Please design the housing of a bench liquid handler, 800 a year. Datum: bench level, middle of width and depth, y to the rear.

It drops over a steel chassis 230 wide, floor at z = 8 to 10, with M4 nuts in its sides at y = 139, z = 18. Four 2.9 mm tapping screws come up through the floor at x = ±89, y = -120 and -30. The chassis' rear panel, 209 wide and 217 across its side flanges, closes the housing's back: its outside stands at y = 155.5 at z = 8 and leans forward 5 degrees, and M3 nuts at x = ±60, 192 up its slope, hold its top to the housing. Mains parts sit inside.

In front, the user needs an open work space. A tray of 112.5 × 80.5 sits there at z = 29, its rear left corner at (-41.5, -32). Spring clips reach it from below, so spills will pass them; the chassis floor can be opened underneath. A moving beam comes through the back wall, near y = -7, sweeping x = -65.5 to 69.5 and z = 60.5 to 81.8. Left of the tray stands a tip loader, held by M3 screws from below at x = -55, y = -98 and -35; its collection tube hangs through the deck at y = -83 and needs room down to z = 18. The back wall also carries an M10 air port at x = -78.5, z = 135, and a tube clip in a 5 mm hole at x = 0, z = 131.

A keypad film of 143 × 74 faces the user. Under it lie six keys and a display, on a board that hangs from four countersunk M3 screws at x = ±39, 12 and 37 up the slope from the film's lower edge. Three P-clips under the roof hold the board's lead and an air tube. Stay within 280 × 360 × 250. It is wiped with alcohol.

Mains parts inside call for a flame-retardant plastic, and 800 a year carry a mould. I choose ABS V0, injection moulded upright with 3.5 mm walls. The outside is 240 × 320, with its crest at z = 221.

The recess is 193 wide with its deck at z = 33, and a nest 4 deep puts the tray at 29. Its walls are drafted 1 to 1.5 degrees so that it leaves the mould. The beam's slot, 141 × 28, lies across the pull and needs a side core. The smaller holes across the pull are drilled in a jig afterwards.

Liquid that passes the clips falls inside a skirt that runs from the deck down to z = 8, so it leaves through the floor instead of spreading inside. Four posts under the deck take the tapping screws. A rib on each side of each side screw leads the chassis in and bears on it, so the screw doesn't pull the wall inwards. The keypad lies on a flat sloping at 31 degrees.

The model, in build123d:

```python
"""Shell."""

import functools
import math
from build123d import *

LOW = (Align.CENTER, Align.CENTER, Align.MIN)
HIGH = (Align.CENTER, Align.CENTER, Align.MAX)
CLEAR = {2.5: 2.9, 3: 3.4, 4: 4.5, 5: 5.5}  # clearance holes by thread
SHELL_W, SHELL_D, WALL = 240, 320, 3.5
SKIRT_Z = 8  # lower rim, on the feet
SIDE_DRAFT, REAR_LEAN = 1, 5
PANEL_FOOT, PANEL_TILT = (10, 174), 31  # y and z where the front's sweep runs into the flat of the panel
RIDGE_Z, RIDGE_FALL, RIDGE_Y, RIDGE_LEAN = 221, 4.5, 94, 12  # arched crest behind the panel
ROOF_Z, ROOF_FALL = 213.5, 8  # lower arch behind the crest
SIDE_STEP = 1.5
SIDE_SWEEPS = (((-165, 45), (0, 82), (170, 97)), ((-90, 120), (40, 154), (170, 162)))  # arcs of the two steps in each side
EDGE_R = 2
DECK_Z = 33
RECESS_W, RECESS_Y, RECESS_DRAFT, RECESS_R, DECK_R = 193, -7.5, 1.5, 10, 3
SLOT_X, SLOT_Z, SLOT_R = (-66.5, 74.5), (59, 87), 2
NEST_ALONG, NEST_ACROSS, NEST_DEEP, NEST_DRAFT = ((-41.5, 71.5), (-113, -32)), ((-24, 53.5), (-132, -12)), 4, 2  # cross-shaped nest: x and y of each bar
REAR_OPENING_W, REAR_OPENING_Z = 206, 194
SIDE_SCREW_Y, SIDE_SCREW_Z = 139, 18
RIB_T, RIB_SPAN, RIB_TOP, RIB_DRAFT, RIB_LEAD_IN = 1.8, 6.4, 100, 0.5, 5  # a rib each side of a side screw leads the chassis in and bears on it
REAR_PAD_W = 10  # a pad under each screw that holds the top of the rear panel
DECK_POSTS = [(x, y) for x in (-89, 89) for y in (-120, -30)]
BOSS_D, BOSS_PILOT, BOSS_DRAFT = 6.4, 2.3, 1  # for 2.9 mm thread-forming screws
POST_COUNTERBORE = (3.4, 10)  # it keeps the deck posts' cores short
DRAIN = ((-41, -138), (78, -138), (78, -11), (36, -11), (36, -95), (-41, -95))  # a skirt round the deck clips leads spills out through the floor
DRAIN_T = 1.4
DRAIN_R = 4
CUP_D, CUP_Z, CUP_WALL = 6.4, 18, 2  # a closed cup under the collection tube
ROOF_CLIPS, ROOF_BOSS_L = ((4, 104, 90), (-46, 104, 90), (-92, 102, 0)), 9  # x, y and turn: two hold the panel's lead, one the air tube
OVERLAY_W = 143
OVERLAY_R = 1
KEY_W, KEY_H, KEY_R, KEY_PITCH, KEY_ROWS = 13.5, 10, 2.5, 16.8, (16.6, 33.7)
KEYS = [(k * KEY_PITCH, KEY_ROWS[1]) for k in (-1.5, -0.5, 0.5, 1.5)] + [(k * KEY_PITCH, KEY_ROWS[0]) for k in (-1.5, 1.5)]
WINDOW_W, WINDOW_H, WINDOW_S = 36, 15, 53.5
PANEL_SCREWS = [(x, s) for x in (-39, 39) for s in (12, 37)]
KEY_POCKET = 0.8
KEY_HOLE = 4.5
PANEL_SINK = 7.2
PANE_W, PANE_H, PANE_T, PANE_PLAY = 41, 20, 1, 0.4  # it lies flush in the shell and backs the film
CLIP_W = 12
CLIP_T = 0.3
CLIP_SEAT_Z = 19
CLIP_HOLES = (6.5, 11)
CLIP_OPENING = 5.5
CLIP_STAND = 0.5  # a clip's face stands this far inside the nest's wall
CLIPS = [((-32.5, NEST_ALONG[1][0]), 90, 1, 0), ((NEST_ALONG[0][1] - CLIP_STAND - CLIP_HOLES[0], NEST_ALONG[1][0]), 90, 1, 1),
         ((NEST_ALONG[0][1], NEST_ALONG[1][0] + CLIP_STAND + CLIP_HOLES[1]), 180, 0, 0), ((NEST_ALONG[0][1], -41), 180, 1, 0),
         ((-14.5, NEST_ACROSS[1][0]), 90, 1, 0), ((NEST_ACROSS[0][1] - CLIP_STAND - CLIP_HOLES[1], NEST_ACROSS[1][0]), 90, 0, 0),
         ((NEST_ACROSS[0][1], NEST_ACROSS[1][0] + CLIP_STAND + CLIP_HOLES[0]), 180, 1, 1), ((NEST_ACROSS[0][1], -19), 180, 1, 0)]
WELL_Y = -83  # the line that the tip serves
LOADER_X = -55
LOADER_SCREWS_Y = (-98, -35)
PORT_X = -78.5
PORT_Z = 135
PORT_STEM_D = 10
TUBE_CLIP_Z = 131
TUBE_CLIP_HOLE = 5
SHEET_T = 2
PAN_W = 230
PAN_FLANGE_Z = 25
REAR_Y = 155.5
REAR_SCREWS = [(x, 192) for x in (-60, 60)]  # they hold the panel's top to the shell
P_CLIP_D = 4
P_CLIP_LEG = 4.5


def tan(degrees):
    return math.tan(math.radians(degrees))


def sin(degrees):
    return math.sin(math.radians(degrees))


def cos(degrees):
    return math.cos(math.radians(degrees))


def middle(span):
    return (span[0] + span[1]) / 2


def extent(span):
    return span[1] - span[0]


FLIP = Rot(180, 0, 0)
FLOOR_Z = SKIRT_Z + SHEET_T
PANEL = Plane(origin=(0, *PANEL_FOOT), x_dir=(1, 0, 0), z_dir=(0, -sin(PANEL_TILT), cos(PANEL_TILT)))
REAR = Plane(origin=(0, REAR_Y, SKIRT_Z), x_dir=(1, 0, 0), z_dir=(0, -cos(REAR_LEAN), -sin(REAR_LEAN)))  # the rear panel's outside; z points in
NEST_Z = DECK_Z - NEST_DEEP


def recess_wall(z):
    """The recess's back wall at height z, its normal pointing at the user."""
    return Plane(origin=(0, RECESS_Y + (z - DECK_Z) * tan(SIDE_DRAFT), z), x_dir=(1, 0, 0), z_dir=(0, -cos(SIDE_DRAFT), sin(SIDE_DRAFT)))


def clip_seat(wall, way, hole, layer):
    """Where a deck clip stands: its foot's top, under its face; x points into the nest."""
    return Pos(*wall, CLIP_SEAT_Z - layer * CLIP_T) * Rot(0, 0, way) * Pos(CLIP_STAND, 0, 0)


def arch_radius(fall):
    """Of a top that falls so far from its middle to its sides."""
    return (SHELL_W / 2 - 4 * SIDE_STEP) ** 2 / (2 * fall)


def roof_clip_seat(x, y, turn):
    """A P-clip hangs under a boss of the roof."""
    clip = Pos(x, y) * Rot(0, 0, turn) * FLIP
    ceiling = ROOF_Z - WALL - (clip * P_CLIP_HOLE).position.X ** 2 / (2 * arch_radius(ROOF_FALL))
    return Pos(0, 0, ceiling - ROOF_BOSS_L) * clip


CLIP_SCREWS = [(clip_seat(*clip) * Pos(CLIP_HOLES[clip[2]], 0, 0)).position for clip in CLIPS if not clip[3]]
P_CLIP_HOLE = Pos(P_CLIP_D / 2 + P_CLIP_LEG, 0)
ROOF_SEATS = [roof_clip_seat(*clip) for clip in ROOF_CLIPS]
ROOF_SCREWS = [seat * P_CLIP_HOLE for seat in ROOF_SEATS]


@functools.cache
def shell_loaf(inset):
    """The housing's swept front, crest and roof, wider than the housing, inset by a wall or by nothing."""
    inward = Vector(sin(PANEL_TILT), -cos(PANEL_TILT))
    chord = Vector(-SHELL_D / 2, SKIRT_Z) - Vector(PANEL_FOOT)
    radius = chord.dot(chord) / (2 * chord.dot(inward))
    centre = Vector(PANEL_FOOT) + inward * radius
    foot = Vector(PANEL_FOOT) + inward * inset
    lip = (centre.X - math.sqrt((radius - inset) ** 2 - (SKIRT_Z - centre.Y) ** 2), SKIRT_Z)
    crest_y, rear_y = RIDGE_Y - inset, SHELL_D / 2 - inset
    crest = (crest_y - 1, foot.Y + (crest_y - 1 - foot.X) * tan(PANEL_TILT))
    under = ROOF_Z - 3 * ROOF_FALL
    with BuildPart() as loaf:
        for crown, fall, front in ((RIDGE_Z, RIDGE_FALL, True), (ROOF_Z, ROOF_FALL, False)):
            with BuildPart():
                with BuildSketch(Plane.YZ):
                    with BuildLine():
                        if front:
                            RadiusArc(lip, foot, radius - inset)
                            toe = crest[0] + (crest[1] - under) * tan(RIDGE_LEAN)
                            Polyline(foot, crest, (toe, under), (toe, SKIRT_Z), lip)
                        else:
                            Polyline((crest[0], SKIRT_Z), (rear_y, SKIRT_Z), (rear_y - (crest[1] - SKIRT_Z) * tan(REAR_LEAN), crest[1]), crest, close=True)
                    make_face()
                extrude(amount=SHELL_W / 2 + 1, both=True)
                arch = arch_radius(fall)
                with Locations((0, 0, crown - arch)):
                    Cylinder(arch - inset, 2 * SHELL_D, rotation=(90, 0, 0), mode=Mode.INTERSECT)
    return loaf.part


def shell_tier(inset, steps):
    """The loaf between two drafted sides that stand so many steps in."""
    half = SHELL_W / 2 - inset - steps * SIDE_STEP
    lean = (RIDGE_Z + WALL - SKIRT_Z) * tan(SIDE_DRAFT)
    with BuildPart() as tier:
        add(shell_loaf(inset))
        with BuildSketch(Plane.XZ):
            Polygon((-half, SKIRT_Z), (half, SKIRT_Z), (half - lean, RIDGE_Z + WALL), (lean - half, RIDGE_Z + WALL), align=None)
        extrude(amount=SHELL_D, both=True, mode=Mode.INTERSECT)
        if not inset:
            sides = [f for f in tier.faces().filter_by(GeomType.PLANE) if abs(f.normal_at().X) > 0.9]
            fillet([e for f in sides for e in f.edges() if e.center().Z > SKIRT_Z + 1], EDGE_R)
        if steps < len(SIDE_SWEEPS):
            sweep_points = [(y, z - inset) for y, z in SIDE_SWEEPS[steps]]
            with BuildSketch(Plane.YZ):
                with BuildLine():
                    ThreePointArc(*sweep_points)
                    Polyline(sweep_points[2], (SHELL_D, 0), (-SHELL_D, 0), sweep_points[0])
                make_face()
            extrude(amount=SHELL_W, both=True, mode=Mode.INTERSECT)
    return tier.part


def shell_recess(grown):
    """The work recess with the nest in its deck, grown by a wall or by nothing."""
    half, back, rise = RECESS_W / 2 + grown, RECESS_Y + grown, RIDGE_Z - DECK_Z + grown
    with BuildPart() as recess:
        with BuildSketch(Plane.XZ):
            spread = half + rise * tan(RECESS_DRAFT)
            Polygon((-half, DECK_Z - grown), (half, DECK_Z - grown), (spread, RIDGE_Z), (-spread, RIDGE_Z), align=None)
        extrude(amount=SHELL_D, both=True)
        with BuildSketch(Plane.YZ):
            Polygon((-SHELL_D + 1, 0), (back - DECK_Z * tan(SIDE_DRAFT), 0), (back + rise * tan(SIDE_DRAFT), RIDGE_Z + grown), (-SHELL_D + 1, RIDGE_Z + grown), align=None)
        extrude(amount=SHELL_W, both=True, mode=Mode.INTERSECT)
        fillet([e for e in recess.edges() if e.center().Y > -SHELL_D / 4 and abs(e.tangent_at().Z) > 0.9], RECESS_R + grown)
        fillet([e for e in recess.faces().sort_by(Axis.Z)[0].edges() if e.center().Y > 2 - SHELL_D], DECK_R + grown)
        with BuildSketch(Plane.XY.offset(NEST_Z - grown)) as nest:
            for x, y in (NEST_ALONG, NEST_ACROSS):
                with Locations((middle(x), middle(y))):
                    Rectangle(extent(x) + 2 * grown, extent(y) + 2 * grown)
        extrude(amount=NEST_DEEP + 1, taper=-NEST_DRAFT)
    return recess.part


@functools.cache
def shell_outside():
    with BuildPart() as outside:
        for steps in range(len(SIDE_SWEEPS) + 1):
            add(shell_tier(0, steps))
        add(shell_recess(0), mode=Mode.SUBTRACT)
        rim = [e for e in outside.edges() if abs(e.center().X) < RECESS_W / 2 + WALL * 2 and e.center().Z > DECK_Z - 0.1 and e.center().Y < PANEL_FOOT[0]]
        front = [f for f in outside.faces().filter_by(GeomType.CYLINDER) if f.area > OVERLAY_W * KEY_H * 2][0]
        fillet([e for e in rim if any(e.is_same(k) for k in front.edges())], EDGE_R)
    return outside.part


def drain_outline(grown):
    """The inside of the drain skirt's rim, or a line so far outside it."""
    with BuildSketch() as outline:
        Polygon(*DRAIN, align=None)
        fillet(outline.vertices(), DRAIN_R)
        if grown:
            offset(amount=grown)
    return outline.sketch


def drain_skirt():
    with BuildPart() as skirt:
        for grown, taper, mode in ((DRAIN_T, -BOSS_DRAFT, Mode.ADD), (0, BOSS_DRAFT, Mode.SUBTRACT)):
            with BuildSketch(Plane.XY.offset(SKIRT_Z)):
                add(drain_outline(grown))
            extrude(amount=DECK_Z - SKIRT_Z, taper=taper, mode=mode)
    return skirt.part


def side_ribs():
    """They meet the top of the chassis' flanges, and run up into the first step of each side."""
    wall, knee = SHELL_W / 2 - WALL, SKIRT_Z + RIB_LEAD_IN
    face = [(PAN_W / 2 + (PAN_FLANGE_Z - z) * tan(RIB_DRAFT), z) for z in (knee, RIB_TOP)]
    with BuildPart() as ribs:
        with BuildSketch(*[Plane.XZ.offset(way * RIB_SPAN / 2 - SIDE_SCREW_Y) for way in (-1, 1)]):
            Polygon((wall, SKIRT_Z), (wall + 1, SKIRT_Z), (wall + 1, RIB_TOP), *face[::-1], align=None)
            mirror(about=Plane.YZ)
        extrude(amount=RIB_T / 2, both=True)
    return ribs.part


@functools.cache
def shell_room():
    """The hollow inside, with the bosses, ribs, cup and drain skirt standing into it."""
    bosses = [(p.X, p.Y, CLIP_SEAT_Z, NEST_Z - WALL) for p in CLIP_SCREWS] + [(x, y, FLOOR_Z, DECK_Z - WALL) for x, y in DECK_POSTS]
    bosses += [(*screw.position, screw.position.Z + ROOF_BOSS_L) for screw in ROOF_SCREWS]
    cup = DECK_Z - CUP_Z
    with BuildPart() as room:
        for steps in range(len(SIDE_SWEEPS) + 1):
            add(shell_tier(WALL, steps))
        add(shell_recess(WALL), mode=Mode.SUBTRACT)
        for x, y, low, high in bosses:
            with Locations((x, y, low)):
                Cone(BOSS_D / 2, BOSS_D / 2 + (high - low + 1) * tan(BOSS_DRAFT), high - low + 1, align=LOW, mode=Mode.SUBTRACT)
                Cone(BOSS_PILOT / 2 + 0.05, BOSS_PILOT / 2 + 0.05 - (high - low + 1) * tan(BOSS_DRAFT / 2), high - low + 1, align=LOW)
        with Locations(*[(*post, FLOOR_Z) for post in DECK_POSTS]):
            Cone(POST_COUNTERBORE[0] / 2 + POST_COUNTERBORE[1] * tan(BOSS_DRAFT), POST_COUNTERBORE[0] / 2, POST_COUNTERBORE[1], align=LOW)
        with Locations((LOADER_X, WELL_Y, CUP_Z - CUP_WALL)):
            Cone(CUP_D / 2 + CUP_WALL, CUP_D / 2 + CUP_WALL + cup * tan(BOSS_DRAFT), cup, align=LOW, mode=Mode.SUBTRACT)
        with Locations(*[REAR.location * Pos(*at) for at in REAR_SCREWS]):
            Box(REAR_PAD_W, 4 * REAR_PAD_W, WALL, align=HIGH, mode=Mode.SUBTRACT)
        for rib in (drain_skirt(), side_ribs()):
            add(rib, mode=Mode.SUBTRACT)
    return room.part


def panel_pocket(x, s, w, h, r, deep):
    """A pocket in the sloping panel with its walls along the pull; seen square to the panel, w by h is clear."""
    shift = deep * tan(PANEL_TILT)
    at = PANEL.from_local_coords((x, s + shift / 2, 0))
    with BuildPart() as pocket:
        with BuildSketch(Plane.XY.offset(at.Z - h)):
            with Locations((at.X, at.Y)):
                RectangleRounded(w, (h + shift) * cos(PANEL_TILT), r)
        extrude(amount=2 * h, taper=-SIDE_DRAFT)
        if deep < WALL:
            split(bisect_by=PANEL.offset(-deep))
    return pocket.part


def shell_openings():
    """What is formed from above: the keys' pockets, the display's window and seat, the collection tube's cup and the deck clips' openings."""
    pockets = [(*key, KEY_W - 1, KEY_H - 1, KEY_R - 0.5, KEY_POCKET) for key in KEYS]
    pockets += [(0, WINDOW_S, WINDOW_W, WINDOW_H, OVERLAY_R, WALL), (0, WINDOW_S, PANE_W + PANE_PLAY, PANE_H + PANE_PLAY, OVERLAY_R, PANE_T)]
    cup = DECK_Z - CUP_Z + 1
    with BuildPart() as openings:
        for pocket in pockets:
            add(panel_pocket(*pocket))
        with Locations((LOADER_X, WELL_Y, CUP_Z)):
            Cone(CUP_D / 2, CUP_D / 2 + cup * tan(BOSS_DRAFT), cup, align=LOW)
        for clip in CLIPS:
            with BuildSketch(Plane(clip_seat(*clip[:3], 0)).offset(WALL)):
                with Locations((CLIP_STAND - CLIP_OPENING / 2, 0)):
                    Rectangle(CLIP_OPENING, CLIP_W + 0.6)
            extrude(amount=DECK_Z - CLIP_SEAT_Z, taper=-SIDE_DRAFT)
    return openings.part


def shell_slot():
    """The slot in the recess's back wall, which a side core forms."""
    with BuildPart() as slot:
        with BuildSketch(Plane.XZ.offset(-RECESS_Y - 2 * WALL)):
            with Locations((middle(SLOT_X), middle(SLOT_Z))):
                RectangleRounded(extent(SLOT_X), extent(SLOT_Z), SLOT_R)
        extrude(amount=3 * WALL, taper=-SIDE_DRAFT)
    return slot.part


def shell_rear_opening():
    with BuildPart() as opening:
        with BuildSketch(Plane.XZ.offset(-SHELL_D / 2 - 1)) as outline:
            top = REAR_OPENING_W / 2 - REAR_OPENING_Z * tan(SIDE_DRAFT)
            Polygon((-REAR_OPENING_W / 2, 0), (REAR_OPENING_W / 2, 0), (top, REAR_OPENING_Z), (-top, REAR_OPENING_Z), align=None)
            fillet(outline.vertices().group_by(Axis.Y)[-1], RECESS_R / 2)
        extrude(amount=SHELL_D / 2 - RIDGE_Y - 2 * RECESS_R)
    return opening.part


SIDE_SEATS = [Pos(side * SHELL_W / 2, SIDE_SCREW_Y, SIDE_SCREW_Z) * Rot(0, side * 90, 0) for side in (-1, 1)]
REAR_SEATS = [REAR.location * Pos(*at, (REAR_Y - SHELL_D / 2) * cos(REAR_LEAN)) * FLIP for at in REAR_SCREWS]
SHELL_HOLES = [  # drilled after moulding: the mouth (z points out of the shell), diameter, countersink
    *[(PANEL.location * Pos(x, s), CLEAR[3], PANEL_SINK) for x, s in PANEL_SCREWS],
    *[(PANEL.location * Pos(x, s), KEY_HOLE, 0) for x, s in KEYS],
    (recess_wall(PORT_Z).location * Pos(PORT_X, 0), PORT_STEM_D + 0.2, 0),
    (recess_wall(TUBE_CLIP_Z).location, TUBE_CLIP_HOLE, 0),
    *[(Pos(LOADER_X, y, DECK_Z), CLEAR[3], 0) for y in LOADER_SCREWS_Y],
    *[(seat, CLEAR[4], 0) for seat in SIDE_SEATS],
    *[(seat, CLEAR[3], 0) for seat in REAR_SEATS],
]

with BuildPart() as shell:
    add(shell_outside())
    for hollow in (shell_room(), shell_openings(), shell_slot(), shell_rear_opening()):
        add(hollow, mode=Mode.SUBTRACT)
    for mouth, d, sink in SHELL_HOLES:
        with Locations(mouth):
            if sink:
                CounterSinkHole(d / 2, sink / 2, WALL + 1, 90)
            else:
                Cylinder(d / 2, 2 * WALL + 4, mode=Mode.SUBTRACT)

result = shell.part
```
